This is the lower half of an electromagnetic chuck, 1000 × 500, that holds up to 900 kg of steel under a wet grinding wheel; 60 are needed a year. With the origin at the middle of its underside, it stands on a table pad 1100 × 500 whose T-slots for M16 screws lie at y = 0 and ±160, and carries a 25 thick pole plate with ten M8 threads at x = 0, ±236, ±472 and y = ±237. It houses 48 potted coils, each 38 × 194 outside, 22 × 178 inside and 34 high, in two rows at y = ±103 with a pitch of 39, on a 1 mm insulating sheet and under 3 mm of resin; neighbouring poles are of opposite sign, and a cable with an M16 × 1.5 gland and an earth wire comes in at the right end.

Magnetic flux sets the shape. Body and cores must be one piece of soft iron, since any joint would be an air gap, so I mill them from S235 plate and grind both faces.

The 48 cores are 18 × 174, which leaves 2 round each for resin. The floor is 18 thick, as thick as a core is wide, so even an end core, with a neighbour on one side only, finds as much iron below as in itself. The room is 42 deep: sheet, coil and resin fill 38, and 4 stay free under the pole plate.

Coolant must not reach the coils. The 26 wall therefore has a groove 3 × 2 for a sealing cord, inside the line of the plate's screws. Those screws come from below in counterbores, so the working face stays whole.

Lugs 25 thick reach 50 past each end, flush with the pad's ends, for the M16 screws, and have M12 threads for eye bolts. The eye bolts set that reach: the ring of an M12 eye bolt, 54 across, needs 27 to turn. In line with the M16 holes at x = ±520, only 20 from the body's end face, it would be 7 short. So the M12 threads lie further out, at x = ±535, where the ring clears the body by 8 and the bolt's collar, 30 across, still bears fully on the lug.

The part in FreeCAD (millimetres):

```python
"""Chuck body."""

import FreeCAD as App
import Part
from FreeCAD import Vector
import math

LEFT, UP, DOWN = Vector(-1, 0, 0), Vector(0, 0, 1), Vector(0, 0, -1)
SIDES = (-1, 1)
PITCH = {6: 1}
CLEARANCE = {8: 9, 16: 17.5}
SOCKET_HEAD = {8: (13, 6)}  # diameter, key

SLOT_PITCH = 160
CHUCK_X = 500
CHUCK_Y = 250
CHUCK_BODY = 60
CHUCK_LUG = 25
COIL_FLOOR = 18
POLE_PITCH, POLES, CORE_X, CORE_Y, CORE_ROW = 39, 24, 9, 87, 103
POLE_X = [POLE_PITCH * (k - (POLES - 1) / 2) for k in range(POLES)]
CORES = [(x, s * CORE_ROW) for x in POLE_X for s in SIDES]  # two rows, so that the coils' sides are short enough not to bow
CORE_CORNER = 8
CHUCK_WALL = 26
CHUCK_CABLE_HOLE = Vector(CHUCK_X, 212, 43)
CHUCK_EYE_HOLES = [Vector(s * 535, t * SLOT_PITCH / 2, CHUCK_LUG) for s in SIDES for t in SIDES]  # for eye bolts, whose rings turn clear of the body
CHUCK_SCREWS = [Vector(x, y, CHUCK_LUG) for x in (-520, 520) for y in (-SLOT_PITCH, SLOT_PITCH)]
POLE_PLATE_SCREWS = [Vector(x, y, 10) for x in (-472, -236, 0, 236, 472) for y in (-237, 237)]
CHUCK_EARTH = Vector(464, 214, COIL_FLOOR)
TOOTHED_WASHER = 0.7  # it bites the bare face under the wire's ring terminal


def block(x0, x1, y0, y1, z0, z1):
    return Part.makeBox(x1 - x0, y1 - y0, z1 - z0, Vector(x0, y0, z0))


def rounds(points, way, d, length):
    return [Part.makeCylinder(d / 2, length, p, way) for p in points]


def oblong(u0, u1, v0, v1, radius, start, end):
    """A block with rounded upright edges, from z = start to end."""
    corners = [(u1 - radius, v0 + radius, -90), (u1 - radius, v1 - radius, 0),
               (u0 + radius, v1 - radius, 90), (u0 + radius, v0 + radius, 180)]
    arcs = []
    for u, v, angle in corners:
        arcs.append([Vector(u + radius * math.cos(math.radians(a)), v + radius * math.sin(math.radians(a)), start)
                     for a in (angle, angle + 45, angle + 90)])
    edges = []
    for k, arc in enumerate(arcs):
        edges.append(Part.Arc(*arc).toShape())
        edges.append(Part.LineSegment(arc[2], arcs[(k + 1) % 4][0]).toShape())
    return Part.Face(Part.Wire(edges)).extrude(Vector(0, 0, end - start))


def tap_holes(seat, d, length, grip):
    """Tapped 2 pitches past the screw's tip, and drilled 2 pitches further."""
    pitch = PITCH[d]
    mouth = seat + DOWN * grip
    return (rounds([mouth], DOWN, d, length + 2 * pitch - grip)
            + rounds([mouth], DOWN, d - pitch, length + 4 * pitch - grip))


CORD_GROOVE = 3
CORD_DEPTH = 2
CORD_LAND = 4


def round_room(gap, start):
    return oblong(CHUCK_WALL - CHUCK_X - gap, CHUCK_X - CHUCK_WALL + gap,
                  CHUCK_WALL - CHUCK_Y - gap, CHUCK_Y - CHUCK_WALL + gap, 12 + gap, start, CHUCK_BODY)


def round_core(x, y):
    return oblong(x - CORE_X, x + CORE_X, y - CORE_Y, y + CORE_Y, CORE_CORNER, COIL_FLOOR, CHUCK_BODY)


body = block(-CHUCK_X, CHUCK_X, -CHUCK_Y, CHUCK_Y, 0, CHUCK_BODY)
body = body.fuse(block(-CHUCK_X - 50, CHUCK_X + 50, -CHUCK_Y, CHUCK_Y, 0, CHUCK_LUG)).removeSplitter()

cord_inside, cord_outside = [round_room(CORD_LAND + s * CORD_GROOVE / 2, CHUCK_BODY - CORD_DEPTH) for s in SIDES]
body = body.cut(cord_outside.cut(cord_inside))

coil_room = round_room(0, COIL_FLOOR).cut([round_core(x, y) for x, y in CORES])
body = body.cut(coil_room)

holes = rounds([CHUCK_CABLE_HOLE], LEFT, 16, CHUCK_WALL + 5)
holes += rounds(CHUCK_EYE_HOLES, DOWN, 12, CHUCK_LUG)
holes += rounds(CHUCK_SCREWS, DOWN, CLEARANCE[16], CHUCK_LUG)
holes += rounds(POLE_PLATE_SCREWS, UP, CLEARANCE[8], CHUCK_BODY - 10)
holes += rounds(POLE_PLATE_SCREWS, DOWN, SOCKET_HEAD[8][0] + 2, 10)
holes += tap_holes(CHUCK_EARTH + UP * TOOTHED_WASHER, 6, 10, TOOTHED_WASHER)
body = body.cut(holes).removeSplitter()

result = body
Part.show(result)
```
